The fingers of a robot hand close on a common shaft, and this gear drives it. Positions are along that shaft, from the gear's middle plane.

The shaft is 5.96 mm with two flats, 3.96 across. It runs loose in 6.05 mm holes in the palm, and slides out for service. The driving pinion is steel with 20 teeth, module 0.6, 20 degree pressure angle, 5 wide, and its axis is 16.2 mm away. A bronze plate between 2.7 and 4.7 has a 9 mm reamed bore round the shaft's axis, meant to hold the gear true to the pinion. The nearest finger starts at 5.0; on the other side the palm's wall is at -2.8.

Running torque on the shaft is 0.6 N m, and a stalled grip gives 1.3. It swings 75 degrees, greased once at assembly. We need 24 a year.

A distance of 16.2 mm at module 0.6 makes 54 teeth in all, so this gear has 34 and its pitch radius is 10.2 mm.

A stall puts 1.3 / 0.0102 = 127 N on the teeth. At 5 mm wide the root sees 127 / (5 x 0.6 x 0.37) = 114 MPa, which is easy. The flanks decide the material: with 135 N along the line of action, the contact pressure is 0.418 √(135 x 206,000 / 5 x 0.774) = about 870 MPa. That calls for a hard surface, so I take 16MnCr5, turned, hobbed, broached and case-hardened.

A hub on one side, ground to 8.97 mm, runs in the bronze plate's 9 mm bore and ends flush with its far face, 0.3 mm short of the finger. The plate thus holds the centre distance, and the loose shaft doesn't. The bore has two flats, so the shaft slides out with no key or screw. The teeth are cut 0.06 mm thin for backlash.

The part in CadQuery (millimetres):

```python
"""Grip gear. z runs along the shaft from the face away from the bronze plate, so the gear's middle plane is at z = 2.5."""

import math
import cadquery as cq

D_SHAFT = 6
D_FLATS = 4
GRIP_MODULE = 0.6
GEAR_TEETH = 34
GEAR_WIDTH = 5
BACKLASH = 0.06
GRIP_PLATE = 2
GRIP_BORE = 9
GRIP_PLAY = 0.03
GRIP_FACE = GEAR_WIDTH / 2 + 0.2 + GRIP_PLATE


def flats(grow, z0, z1):
    """A round bar with two flats. It cuts this gear's bore."""
    bar = cq.Workplane("XY", origin=(0, 0, z0)).circle((D_SHAFT + grow) / 2).extrude(z1 - z0)
    slab = cq.Workplane("XY", origin=(0, 0, z0)).rect(2 * D_SHAFT, D_FLATS + grow).extrude(z1 - z0)
    return bar.intersect(slab)


GEAR_HUB, HUB_EDGE = (GRIP_BORE - GRIP_PLAY, GEAR_WIDTH / 2 + GRIP_FACE), 0.3   # its diameter, where it ends, and its chamfer


def involute(base, r):
    a = math.acos(min(base / r, 1))
    return math.tan(a) - a


def at(r, a):
    return (r * math.cos(a), r * math.sin(a))


def make_grip_gear(teeth):
    pitch = GRIP_MODULE * teeth / 2
    base, tip, root = pitch * math.cos(math.radians(20)), pitch + GRIP_MODULE, pitch - 1.25 * GRIP_MODULE
    half = (math.pi * GRIP_MODULE / 2 - BACKLASH) / (2 * pitch) + involute(base, pitch)
    flank = [(r, half - involute(base, r)) for r in (root, pitch, tip)]

    outline = cq.Workplane("XY")
    for k in range(teeth):
        mid = 2 * math.pi * k / teeth
        up, down = ([at(r, mid + s * a) for r, a in flank] for s in (-1, 1))
        outline = outline.lineTo(*up[0]) if k else outline.moveTo(*up[0])
        outline = outline.threePointArc(up[1], up[2]).lineTo(*down[2]).threePointArc(down[1], down[0])
    gear = outline.close().extrude(GEAR_WIDTH)

    d, end = GEAR_HUB
    hub = cq.Workplane("XY").circle(d / 2).extrude(end).faces(">Z").edges().chamfer(HUB_EDGE)
    return gear.union(hub).cut(flats(0, -1, end + 1))


result = make_grip_gear(GEAR_TEETH)
```
